The steering handle of a stand-on tractor has no mechanical link to the wheel, so nothing holds it where the driver leaves it. This part should add a steady drag of 1 to 2.5 N m, without stick or play.

Depths are below the housing's top flange.
- The handle's 25 mm steel shaft turns in an aluminium housing of 41 mm bore.
- Ball bearings leave the space from depth 12 to 68 free. The bore widens from depth 65 for entry from below.
- The stop pin, a shoulder screw, sits across the shaft at depth 36 and turns with it. Its 10 mm shoulder stands out on one side and passes through a window in the housing, from depth 31 to 41. On the other side its M8 end stands 2.5 mm out of the shaft.
- The handle swings 60° to either side, thousands of times a year.
- Humid, up to 40 °C. Annual need: 60.

Greased rubber rings, squeezed between a drum and the housing's bore, give a smooth drag with no adjustment, and the drum only has to carry them in smoothly turned grooves, on whose roots they may slip. It is turned from acetal, which does not rust and cannot score the aluminium if it touches.

Two O-rings, 33 × 4 mm, lie in grooves of 34.2 mm root diameter. The bore leaves them 3.4 mm, a squeeze of 15%. The estimated drag is 1.7 N m, or 83 N at the bore's radius of 20.5 mm, if the rings slip there. They are pressed about as hard on the grooves' roots, and with equal friction they slip there first, at a radius of 17.1 mm: 83 N then give 1.4 N m. Both values lie within the need; the drag has to be tested.

The estimate holds for greased rings. At this squeeze, rubber of 70 Shore A presses with roughly 400 N in all, so 83 N is a friction of about 0.2. Dry, at 0.5 or more, the drag would pass 3 N m and come in jerks. Rings, grooves and bore therefore get silicone grease at assembly.

The grooves sit at depths 49 and 59, so neither ring crosses the window's edge or reaches the widened entry. The drum is 40.6 mm across, 0.2 mm clear of the bore, and 40 mm long.

A reamed 10 mm cross hole takes the stop pin, which drives the drum without play and holds it at its depth. No further fastener is needed.

The model, in OpenSCAD:

```openscad
// Drag drum.

$fn = 96;
eps = 0.01;

STOP_PIN_Z = -36;
DRAG_Z = [-49, -59];
STOP_PIN_D = 10;
DRAG_DRUM = [-26, -66];
DRAG_GROOVE = [34.2, 5.2];  // two O-rings 33 x 4, greased and squeezed 15%, drag with about 1.4 to 1.7 N m

COLUMN_BORE = 41;

top = DRAG_DRUM[0];
low = DRAG_DRUM[1];
root = DRAG_GROOVE[0];
wide = DRAG_GROOVE[1];
d = COLUMN_BORE - 0.4;
grooves = [
    for (z = DRAG_Z)
        each [[d, z + wide / 2], [root, z + wide / 2], [root, z - wide / 2], [d, z - wide / 2]]
];

// The half section of a round piece, from [diameter, z] corners.
module half_section(points) {
    polygon([for (p = points) [p[0] / 2, p[1]]]);
}

// the stop pin turns it with the shaft
module drum() {
    difference() {
        rotate_extrude()
            half_section([[25.1, top], [d - 2, top], [d, top - 1], each grooves, [d, low], [25.1, low]]);
        translate([0, 0, STOP_PIN_Z])
            rotate([0, 90, 0])
                cylinder(d = STOP_PIN_D, h = d + 2 * eps, center = true);
    }
}

drum();
```
